Owners set a robotic lawn mower at a small control panel on its sloping tail. This part is the panel's frame. Take the middle of the mower's flat tail face as origin: x across, y up the slope, z outward.

- Display: 4.3 inch, 105.5 x 67.2 x 8.4 mm, centred at (0, -3). Its picture, 95 x 54, shows through a window that is 98 x 57 at the front. It must not bear on the tail face.
- Key switch: 12 mm thread, head 15 mm across and 3.2 high, at (-76, -2).
- A hinged lid closes over everything, its underside at z = 11.2. Its knuckles fill x = 87 to 100 on both sides, on an axis at y = 40, z = 12.45, with 2.5 mm pins. It opens to 204° and must be stopped there. At the knuckles the lid is thickened to a neck, whose outer face lies at z = 14.9 when the lid is shut.
- An 18 x 2 mm magnet behind the front at (76, 7) holds the lid shut.
- Foam under the rim, 3 mm free, is to be squeezed to 2.
- Sensor pins occupy x beyond 105.
- The tail face is a 3 mm wall, reachable from behind.
- Rain and sun. 2,000 a year.

Between the tail face and the lid there are only 11.2 mm, and the display with its tape needs 8.9 of them. So the display sits in a rebate, 1 mm into the 2.5 mm front wall. That leaves room for 0.5 mm of sealing tape and 0.6 mm of air behind it. Ribs locate it with 0.4 mm of play.

ASA, injection moulded, gives this shallow box, its ribs and its hinge lugs in one shot. Plain ABS moulds in the same way, but it turns brittle in the sun, and the rim and the lugs stand out in it. The rim stands 2 mm off the tail face, which sets the foam's squeeze.

The key switch would foul the lid if it stood on the front, so it sits in a well 4 mm deep and its head ends 0.8 mm below the surface. Lugs on both sides of each knuckle hold the pins, drilled 0.05 mm under size for a press fit. Under the knuckles, two ledges stop the open lid. Solid, they would be 5.2 mm thick beside 2.5 mm walls, and would sink and hold voids. So each is hollowed from behind, 2.7 mm deep, which leaves walls of 2.5 mm.

Four bosses take screws from behind the tail face, so none shows and none can be undone from outside.

CAD program (CadQuery, mm):

```python
"""Console, injection moulded in ASA."""

import math
import cadquery as cq

SMALL_BOSS_D, SMALL_PILOT = 6, 2.3                      # for 2.9 tapping screws
CONSOLE = [(-88, -40), (88, -40), (104, 36.5), (-104, 36.5)]
CONSOLE_R = 5
CONSOLE_H = 11
CONSOLE_T = 2.5
CONSOLE_GASKET_T, CONSOLE_GAP = 3, 2                    # foam under the console's rim
CONSOLE_SCREWS = [(72, -27), (-72, -27), (84, 25), (-84, 25)]
DISPLAY, WINDOW, DISPLAY_Y = (105.5, 67.2, 8.4), (98, 57), -3
DISPLAY_SEAT = CONSOLE_H - 1.5
DISPLAY_PLAY = 0.4
DISPLAY_RIBS = (-40, 0, 40)                             # along the display's upper edge
KEY_AT, KEY_WELL, KEY_D = (-76, -2), (19, 4), 12        # the main switch is sunk under the lid
LID_T = 2.5
LID_OPEN = 204
HINGE, HINGE_R, KNUCKLE_X, HINGE_LUG, HINGE_PIN = (40, 12.45), 3.4, (87, 100), 3.2, 2.5
LID_REST = 7.5


def tan(degrees):
    return math.tan(math.radians(degrees))


def at_screws(solid):
    """A copy of the solid at each of the console's screws."""
    return cq.Workplane().pushPoints(CONSOLE_SCREWS).eachpoint(lambda place: solid.moved(place))


def rib(x0, x1, y0, y1, z0, z1, draft=0.7):
    """A block with this outline at z0, narrower by the draft toward z1."""
    block = cq.Workplane().rect(x1 - x0, y1 - y0).extrude(abs(z1 - z0), taper=draft)
    if z1 < z0:
        block = block.mirror("XY")
    return block.translate(((x0 + x1) / 2, (y0 + y1) / 2, z0))


def console_body(inset):
    body = (
        cq.Workplane(origin=(0, 0, CONSOLE_GAP))
        .polyline(CONSOLE).close()
        .offset2D(-CONSOLE_R).offset2D(CONSOLE_R - inset)       # rounds the corners
        .extrude(CONSOLE_H - inset - CONSOLE_GAP, taper=2)
    )
    if inset:
        body = body.faces(">Z").edges().fillet(inset / 2)
    return body


def hinge_lug(x0, x1):
    """A lug round the lid's axis, drafted from its foot."""
    y, z = HINGE
    profile = (
        cq.Workplane("YZ", origin=(0, y, z))
        .moveTo(-HINGE_R, 0)
        .threePointArc((0, HINGE_R), (HINGE_R, 0))
        .lineTo(10, 0).lineTo(10, -20).lineTo(-10, -20).lineTo(-10, 0)
        .close()
        .extrude(120, both=True)
    )
    return rib(x0, x1, y - HINGE_R - 0.15, y + HINGE_R + 0.15, CONSOLE_GAP, z + HINGE_R + 1, 0.7).intersect(profile)


def key_well(wall):
    """The main switch's well, grown by a wall."""
    d, depth = KEY_WELL
    return cq.Workplane(obj=cq.Solid.makeCone(
        d / 2 + wall, d / 2 + wall + (depth + wall) * tan(3), depth + wall,
        cq.Vector(*KEY_AT, CONSOLE_H - depth - wall), cq.Vector(0, 0, 1),
    ))


def console_moulding():
    # the open lid's neck
    rest_y, rest_z, _ = (
        cq.Location((*HINGE, 0), (0, 0, 1), -LID_OPEN) * cq.Location((-LID_REST, LID_T / 2 + 1.2, 0))
    ).toTuple()[0]
    under, w, h = CONSOLE_H - CONSOLE_T, DISPLAY[0] / 2 + DISPLAY_PLAY, DISPLAY[1] / 2 + DISPLAY_PLAY
    back = CONSOLE[2][1]

    flare = DISPLAY_SEAT * tan(0.7)
    display_room = (
        rib(-w - flare, w + flare, DISPLAY_Y - h - flare, DISPLAY_Y + h + flare, 0, DISPLAY_SEAT, 0.7)
        .edges("not <Z").fillet(DISPLAY_PLAY)
    )

    # hinge lugs and the ledge that the open lid rests on
    hinge = rib(KNUCKLE_X[0] - 3, KNUCKLE_X[1] + 3, back - 4, rest_y + 0.1, CONSOLE_GAP, rest_z, 1)
    for x in (KNUCKLE_X[0] - 0.2 - HINGE_LUG, KNUCKLE_X[1] + 0.2):
        hinge = hinge.union(hinge_lug(x, x + HINGE_LUG))
        hinge = hinge.union(rib(x + 0.1, x + HINGE_LUG - 0.1, back - 2, back + 1, CONSOLE_GAP, CONSOLE_H - 0.3))
    x0, x1 = KNUCKLE_X[0] - 0.2 - HINGE_LUG + CONSOLE_T, KNUCKLE_X[1] + 0.2 + HINGE_LUG - CONSOLE_T    # the ledge is hollow from behind
    hollow = rib(x0, x1, back, rest_y + 0.1 - CONSOLE_T, CONSOLE_GAP, rest_z - CONSOLE_T, 1)

    part = (
        console_body(0)
        .union(hinge).union(hinge.mirror("YZ"))
        .cut(hollow).cut(hollow.mirror("YZ"))
        .cut(console_body(CONSOLE_T))
    )

    boss_h = under + 1
    part = part.union(at_screws(cq.Solid.makeCone(SMALL_BOSS_D / 2, SMALL_BOSS_D / 2 + boss_h * tan(1), boss_h)))
    display_rib = rib(w - 1, w + 1.65, -30, 24, under + 1, 1, 1)    # ribs locate the display
    part = part.union(display_rib).union(display_rib.mirror("YZ"))
    for x in DISPLAY_RIBS:
        part = part.union(rib(x - 0.8, x + 0.8, DISPLAY_Y + h - 1, back - 1, under + 1, CONSOLE_GASKET_T, 1))
    part = part.union(key_well(CONSOLE_T))

    # the feet of bosses and ribs under the top, and the ribs' ends at the back wall
    corners = cq.selectors.BoxSelector((-90, -35, under - 0.1), (90, 32, under + 0.1))
    for x in DISPLAY_RIBS:
        corners = corners + cq.selectors.BoxSelector(
            (x - 1, 33, CONSOLE_GASKET_T - 0.1), (x + 1, back - 2, under - 0.1)
        )
    part = part.edges(corners).fillet(CONSOLE_T / 4)

    # moulded holes for tapping screws, SMALL_PILOT across half way down
    taper = under * tan(0.55) / 2
    part = part.cut(at_screws(cq.Solid.makeCone(SMALL_PILOT / 2 + taper, SMALL_PILOT / 2 - taper, under)))

    window = (
        cq.Workplane()
        .rect(WINDOW[0] - 4, WINDOW[1] - 4).offset2D(2)
        .extrude(CONSOLE_H - under, taper=10)
        .mirror("XY")
        .translate((0, DISPLAY_Y, CONSOLE_H))
    )
    key_hole = cq.Workplane(origin=(*KEY_AT, 0)).circle((KEY_D + 0.2) / 2).extrude(CONSOLE_H)
    return part.cut(display_room).cut(window).cut(key_well(0)).cut(key_hole)


pin = (
    cq.Workplane("YZ", origin=(KNUCKLE_X[0] - 5, *HINGE))
    .circle((HINGE_PIN - 0.05) / 2)
    .extrude(25)
)

result = console_moulding().cut(pin).cut(pin.mirror("YZ"))
```
